- Closes both fibre ports of a transceiver in shipping and storage, and is pulled out by hand.
- Datum: the nose's front face, and the two port axes, 6.25 mm apart at one height.
- Ports: 4.75 mm square at the mouth, 4.67 at the end, 12.1 deep. A keyway for the connector's latch, 3.5 wide, runs the whole length of each port's roof and is open from above for the first 6.85.
- In each port a receptacle, 2.9 diameter, ends 9.3 behind the face. Its fibre must not be touched.
- Wire handle ahead of the face: legs 11.9 apart inside. Its grip sweeps a 9.18 radius about a line 1.25 behind the face and 4.1 below the axes, and should pass the plug.
- Must not fall out; reusable.
- 200,000 a year.

EPDM rubber, injection-moulded in one piece, grips both ports without a catch.

Each prong is 5.0 square at the root and tapers 2 degrees. It enters freely and wedges only in the first 4 mm of the port. Prongs 11 long reach 1.7 past the receptacle's tip. A 3.0 bore, 6 deep, slips over the receptacle and leaves air in front of the fibre. The keyways stay open above the prongs, so dust can still get into the ports; only this cap, with 0.05 of play all round the receptacle, keeps it off the fibre. It shields the fibre but does not seal it. The coring also keeps the rubber walls more even.

The head gives the fingers 4.25 to hold. It is 11.8 wide, to pass between the handle's legs, and 6.4 high. Set 0.2 low, its upper front corner lies 8.86 from the handle's pivot before rounding, inside the grip's 9.18 sweep.

The model, in CadQuery:

```python
"""Dust plug."""

import cadquery as cq

BAY_Y = 3.125
PLUG_L, PLUG_W, PLUG_H, PLUG_DROP = 4.25, 11.8, 6.4, 0.2
PLUG_R, PLUG_EDGE, PLUG_DRAFT = 0.7, 0.4, 2
PRONG, PRONG_L, PRONG_BORE, PRONG_DEPTH = 5, 11, 3, 6  # before the bays squeeze them

plug = (
    cq.Workplane("ZY", origin=(0, 0, -PLUG_DROP))
    .placeSketch(cq.Sketch().rect(PLUG_H, PLUG_W).vertices().fillet(PLUG_R))
    .extrude(PLUG_L, taper=PLUG_DRAFT)
    .faces("<X")
    .edges()
    .fillet(PLUG_EDGE)
)

# the prongs wedge in the bays and cap the receptacles
prongs = (
    cq.Workplane("YZ")
    .rarray(2 * BAY_Y, 1, 2, 1)
    .placeSketch(cq.Sketch().rect(PRONG, PRONG).vertices().fillet(PLUG_R))
    .extrude(PRONG_L, taper=PLUG_DRAFT)
)
bores = (
    cq.Workplane("YZ", origin=(PRONG_L, 0, 0))
    .rarray(2 * BAY_Y, 1, 2, 1)
    .circle(PRONG_BORE / 2)
    .extrude(-PRONG_DEPTH)
)

result = plug.union(prongs).cut(bores)
```
